- Job: carry the locking torque of a prosthetic elbow from the end of its axle into a nylon forearm. One works on each side of the arm, so 80 are needed a year.
- Load: 70 N m on the axle, shared equally by the two sides, in either direction.
- Axle end: a hexagon 11.93 mm across flats, 4 mm long, centred on the datum axis with two corners on X. A screwed cap, 15.8 mm across, closes it.
- Forearm: X points to the hand. Solid nylon, PA12, is available to take the load from x 36 to 60 mm and from y −21 to −2 mm. On the side toward the body a 6 mm screw hole, centred at (56, −22), cuts into its lower edge. The forearm slides on along X, so as far as x 50 mm the nylon under the strap is cut away down to y −17.6 mm.
- Room: 4.5 mm between the elbow's housing and the forearm's cheek.
- Worn next to clothing; sweat may reach it.

Each side takes 35 N m. The nylon that can receive it starts 36 mm out, so a flat lever from the hexagon to that pad is enough: 4 mm of 7075-T6, cut by laser, with the hexagon broached to 12 mm for a close fit.

The head has a radius of 11 mm round the axle. If the six half flats share the torque evenly, the hexagon bears with about 245 MPa, roughly half the alloy's yield; that rules out a softer grade. The nose, 12 mm wide, is centred 51 mm from the axle at (50, −11.5), so it pushes on the nylon with about 680 N. On the upper edge the nylon bears from x 36 to 56 mm; the push then centres on x 46 mm and grows to 760 N, which over 20 × 4 mm is about 9.5 MPa. In the other direction only the last 6 mm of the nose bear, beyond the cut-away. They are round, and seen along the push only 4.7 mm wide: 680 N on 4.7 × 4 mm is about 36 MPa. PA12 yields at about 45 MPa, so solid nylon holds both ways, but with only a fifth in hand under the nose. On the side toward the body the screw hole leaves 3 mm of nylon behind the nose, and no sum here shows that this holds: a forearm must take the full 70 N m in this direction before one is worn.

A hollow of 26 mm radius narrows the upper edge. Halfway along, where the strap is 10.3 mm wide, bending reaches about 245 MPa. Anodising protects it from sweat.

The model, in CadQuery:

```python
"""Forearm strap."""

from math import asin, atan2, cos, degrees, dist, radians, sin
import cadquery as cq


def polar(r, angle, about=(0, 0)):
    return (about[0] + r * cos(radians(angle)), about[1] + r * sin(radians(angle)))


AXLE_HEX = 12
STRAP_Z = (27.5, 31.5)
STRAP_END, STRAP_HALF = (50, -11.5), 6


def heading(a, b):
    return degrees(atan2(b[1] - a[1], b[0] - a[0]))


def tangents(circles):
    """The straight runs of a line led round circles (u, v, r); it turns left round a positive radius."""
    runs = []
    for a, b in zip(circles, circles[1:]):
        out = heading(a, b) - degrees(asin((b[2] - a[2]) / dist(a[:2], b[:2]))) - 90
        runs.append((polar(a[2], out, a), polar(b[2], out, b)))
    return runs


def lobed(*circles):
    """An outline led anticlockwise round circles (u, v, r); a negative radius is a hollow."""
    runs = tangents(circles + circles[:1])
    outline = cq.Workplane("XY").moveTo(*runs[0][0])
    for (_, b), (c, _) in zip(runs, runs[1:] + runs[:1]):
        outline = outline.lineTo(*b).tangentArcPoint(c, relative=False)
    return outline.close()


def hexagon(across_flats):
    return cq.Workplane("XY").polygon(6, 2 * across_flats / 3 ** 0.5)


def strap_outline():
    x, y = STRAP_END
    return lobed((0, 0, 11), (x, y, STRAP_HALF), (34, y + STRAP_HALF + 26, -26))


plate = (
    strap_outline()
    .extrude(STRAP_Z[1] - STRAP_Z[0])
    .cut(hexagon(AXLE_HEX).extrude(10))
)

result = plate
```
